We need the stop and thread for one upper corner of a router module's faceplate. There are two per chassis, on the left and right walls, so 6,000 a year.

Measure from the wall's inner face (x, inward) and the plane where the faceplate stops (y, to the rear). The faceplate's captive M4 screw comes in along y at x 13.55, at mid-height of your part. The wall is 1.2 mm steel with two holes countersunk for M3 at y 19.5 and 28, at the same height. The wall's front edge is folded inward and stands 3.2 mm off the wall back to y 12; stay clear of it. The module leaves free a corner 20 mm wide, 40 deep and 16 high.

Drawing the module's connectors home takes 100 N, half of it on each block. The screw is undone and tightened many times over the years, indoors.

The thread has to stand forward of the place where the part can touch the wall, so the block is an L. Its body, 17.8 mm wide, bears on the wall from y 13 to 32, 1 mm behind the folded edge. An arm 8.5 mm wide runs forward from it to the stop plane and leaves 9.3 mm free beside the wall.

The M4 thread lies in the middle of the arm with 2.25 mm of steel at each side. It is 8 mm deep, two diameters, because it is used often. Two M3 threads of the same depth take the wall screws; 50 N is little for them.

I mill it from free-cutting steel bar, drill and tap it, and nickel-plate it. The inside corner has a 3.5 mm radius for the cutter. At 13.5 mm high and with every thread at mid-height, it is symmetric, so turned over it fits the other wall.

The model, in OpenSCAD:

```openscad
/*
Retaining block. Stop and thread for the module's faceplate. Its origin lies on the wall, in the plane of its front face.

Inward is -x here. BLOCK_Y, BLOCK_Z and BLOCK_SCREWS are measured from the chassis's lower front edge, 2 mm ahead of that plane.
*/

$fn = 96;
eps = 0.01;

// [thread, size]
PITCH = [[3, 0.5], [4, 0.7]];
MOUTH = [[3, 4.4], [4, 4.6]];
TAP_DEPTH = 8;
DRILL_DEPTH = 10;
BLOCK_Y = 2;
BLOCK_Z = 74;
BLOCK_H = 13.5;
BLOCK_L = 32;
BLOCK_W = 17.8;
ARM_L = 13;
ARM_W = 8.5;
ARM_R = 3.5;
BLOCK_SCREWS = [for (y = [21.5, 30]) [y, BLOCK_Z]];
// [thread, mouth, rotation from +z into the block]
BLOCK_THREADS = concat(
    [[4, [ARM_W / 2 - BLOCK_W, 0, 0], [-90, 0, 0]]],
    [for (s = BLOCK_SCREWS) [3, [0, s[0] - BLOCK_Y, 0], [0, -90, 0]]]
);

// Cutter for a tapped hole, from its mouth at z = 0 up along +z
module tapped(m) {
    mouth_r = lookup(m, MOUTH) / 2;

    translate([0, 0, -eps]) {
        cylinder(h = mouth_r + eps, r1 = mouth_r + eps, r2 = 0);
        cylinder(h = TAP_DEPTH + eps, d = m);
        cylinder(h = DRILL_DEPTH + eps, d = m - lookup(m, PITCH));
    }
}

module block() {
    difference() {
        linear_extrude(height = BLOCK_H, center = true)
            offset(r = -ARM_R) offset(delta = ARM_R)
                polygon([
                    [-BLOCK_W, 0],
                    [ARM_W - BLOCK_W, 0],
                    [ARM_W - BLOCK_W, ARM_L],
                    [0, ARM_L],
                    [0, BLOCK_L],
                    [-BLOCK_W, BLOCK_L]
                ]);

        for (t = BLOCK_THREADS)
            translate(t[1]) rotate(t[2]) tapped(t[0]);
    }
}

block();
```
